- Presses a belt tensioner's metal slide against a robot's upper arm, so that the setting holds.
- Datum: middle of the slide at mid-travel, x along the arm.
- The slide is 47 × 36 × 3 mm and lies between the arm and this part. It moves ±2.5 mm in z on slots.
- M3 threads in the arm at (±19.5, ±11.5), 4 mm long in holes 5.5 mm deep, behind the slide.
- The idler's Ø6 post stands on the slide at (3.5, −5.8), moves with it and sticks out past this part.
- The folded forearm passes 19 mm above the middle.
- The belt pushes the idler in z with about 15 N in use, and 65 N if the motor stalls.
- Adjusted with a hex key in a classroom; 20 a year.

Screw heads set straight on the slide would bear only on the edges of its slots. A plate over the slide spreads their force, and friction then holds the 65 N.

It measures 47 × 30 × 3 mm. The length matches the slide. The height is 6 mm less, so the slide's edges stay in reach of a finger while the belt is set. The top edge lies 15 mm above the middle and clears the forearm.

Four 3.4 mm holes take M3 × 10 screws. After the two 3 mm plates, 4 mm of thread is left in the arm. A slot 6.4 mm wide lets the post travel its full ±2.5 mm.

The load is small and the shape flat, so a solid PETG print is enough, and a school can remake it. The outer edge has a 0.4 mm chamfer.

The part in build123d (millimetres):

```python
"""Idler clamp.

x and z count from the arm's shoulder axis, x toward the elbow: the middle of the slide at mid-travel is at x = 49.5, z = 3.5.
The face on the slide is y = 0. The far side is +y, toward the slide and the arm; the near side is -y, where the screw heads are.
"""

import math
from build123d import *

ARM_L = 130
LEAD = 0.4  # chamfer of the outer edge
M3_CLEAR = 3.4
B623 = (3, 10, 4)
TENSION = 1.5
PITCH = 2
BELT_BACK = 0.38
ARM_TEETH = 40
ARM_BELT_L = 344
IDLER_X = 53
IDLER_TRAVEL = 2.5
CLAMP_AT, CLAMP_L, CLAMP_W, CLAMP_T, CLAMP_CORNER = (49.5, 3.5), 47, 30, 3, 2
CLAMP_SCREWS = [(CLAMP_AT[0] + a * 19.5, CLAMP_AT[1] + b * 11.5) for a in (-1, 1) for b in (-1, 1)]
HIGH = (Align.CENTER, Align.CENTER, Align.MAX)
FAR = 1


def side(y):
    """The sketch plane across the joint axes at y; it faces the near side."""
    return Plane.XZ.offset(-y)


def facing(way, y, spots=((0, 0),)):
    """Places at y whose z points to the near or the far side."""
    return [Plane((x, y, z), (1, 0, 0), (0, way, 0)).location for x, z in spots]


def bore(places, d, depth, lead=0):
    """Holes that go in against each place's z, with a lead-in."""
    with Locations(*places):
        Cylinder(d / 2, depth, align=HIGH, mode=Mode.SUBTRACT)
        if lead:
            Cone(d / 2, d / 2 + lead, lead, align=HIGH, mode=Mode.SUBTRACT)


def slots(y, spots, d, depth, turn=0, travel=TENSION):
    """Tensioning slots from y toward the far side."""
    with BuildSketch(side(y)) as slot:
        with Locations(*spots):
            SlotCenterToCenter(2 * travel, d, rotation=turn)
    extrude(slot.sketch, amount=-depth, mode=Mode.SUBTRACT)


def pitch_r(teeth):
    return teeth * PITCH / (2 * math.pi)


def belt_runs(wheels):
    """For each wheel: the heading and length of the run that leaves it, and the angle of wrap on the next wheel."""
    pairs = list(zip(wheels, wheels[1:] + wheels[:1]))
    heads = [math.atan2(b[1] - a[1], b[0] - a[0]) + math.asin((a[2] - b[2]) / math.dist(a[:2], b[:2])) for a, b in pairs]
    spans = [math.sqrt(math.dist(a[:2], b[:2]) ** 2 - (a[2] - b[2]) ** 2) for a, b in pairs]
    wraps = [(q - p) % math.copysign(2 * math.pi, b[2]) for p, q, (a, b) in zip(heads, heads[1:] + heads[:1], pairs)]
    return list(zip(pairs, heads, spans, wraps))


def belt_length(wheels):
    return sum(span + wrap * b[2] for (a, b), head, span, wrap in belt_runs(wheels))


def taut(layout, length, low, high):
    """The layout, between two settings, at which a belt of that length is tight."""
    for _ in range(40):
        mid = (low + high) / 2
        low, high = (mid, high) if belt_length(layout(mid)) < length else (low, mid)
    return layout(low)


def arm_loop(idler):
    return [(ARM_L, 0, pitch_r(ARM_TEETH)), (0, 0, pitch_r(ARM_TEETH)), (IDLER_X, idler, -B623[1] / 2 - BELT_BACK)]


ARM_LOOP = taut(arm_loop, ARM_BELT_L, -15, 5)
IDLER = ARM_LOOP[2][:2]

with BuildPart() as clamp:
    with BuildSketch(side(0)):
        with Locations(CLAMP_AT):
            RectangleRounded(CLAMP_L, CLAMP_W, CLAMP_CORNER)
    extrude(amount=CLAMP_T)
    chamfer(clamp.edges().group_by(Axis.Y)[0], LEAD)
    bore(facing(FAR, 0, CLAMP_SCREWS), M3_CLEAR, CLAMP_T)
    slots(-CLAMP_T, [IDLER], 6.4, CLAMP_T, 90, IDLER_TRAVEL)

result = clamp.part
```
